A rotary drive is built onto the flat front of a circuit breaker, and this piece is its floor. Take the shaft's axis as the datum. The pinion's journal, 21.8 mm across, turns on that axis under a side force of up to 444 N. A slider 76 mm wide runs over the floor between 55 mm below and 106 mm above the axis. It moves the breaker's toggle, 30 mm wide, whose tip sweeps from 39 to 95 mm above the axis and dips just below the breaker's face. M5 threads lie 48 mm either side, at 40 mm below and 97 mm above. To the right, a trip unit that must stay readable begins at 60 mm. Production is 600 a year.

Everything here is flat, so one laser-cut plate does it, 3 mm galvanised steel with its edges tumbled smooth.

It is 108 mm wide. That puts 6 mm outside the screw centres and stops 6 mm short of the trip unit. Its 174 mm of height runs from 62 mm below the axis to 112 above, so the slider never overhangs an end.

The 22 mm hole is the pinion's lower bearing. Even if it took the whole 444 N on 2.5 mm of journal, the pressure would be 444 / (21.8 x 2.5) = 8 MPa, low for a handle that turns a few times a year. No bush is needed.

The toggle passes through a window of 36 x 64 mm. It leaves 3 mm at each side and about 1 mm below the lowest position of the tip. The screw holes are 5.5 mm.

CAD program (CadQuery, mm):

```python
"""Drive base."""

import cadquery as cq

DRIVE_BASE_T = 3
JOURNAL_D = 22
TOGGLE_Y = 70
DRIVE_SIZE = (108, 174)
DRIVE_MIDDLE = 25
DRIVE_SCREWS = [(x, y) for x in (-48, 48) for y in (-40, 97)]
TOGGLE_ROOM = (36, 64)
CLEAR = {2.9: 3.2, 3.9: 4.5, 4: 4.5, 4.8: 5.5, 5: 5.5, 5.5: 6, 6: 6.6, 8: 9, 10: 11, 12: 13.5}


def oblong(w, h, r, y):
    return (
        cq.Workplane("XY")
        .center(0, y)
        .rect(w, h)
        .extrude(DRIVE_BASE_T)
        .edges("|Z")
        .fillet(r)
    )


result = (
    oblong(*DRIVE_SIZE, 5, DRIVE_MIDDLE)
    .cut(cq.Workplane("XY").circle(JOURNAL_D / 2).extrude(DRIVE_BASE_T))
    .cut(oblong(*TOGGLE_ROOM, 3, TOGGLE_Y))
    .cut(cq.Workplane("XY").pushPoints(DRIVE_SCREWS).circle(CLEAR[5] / 2).extrude(DRIVE_BASE_T))
)
```
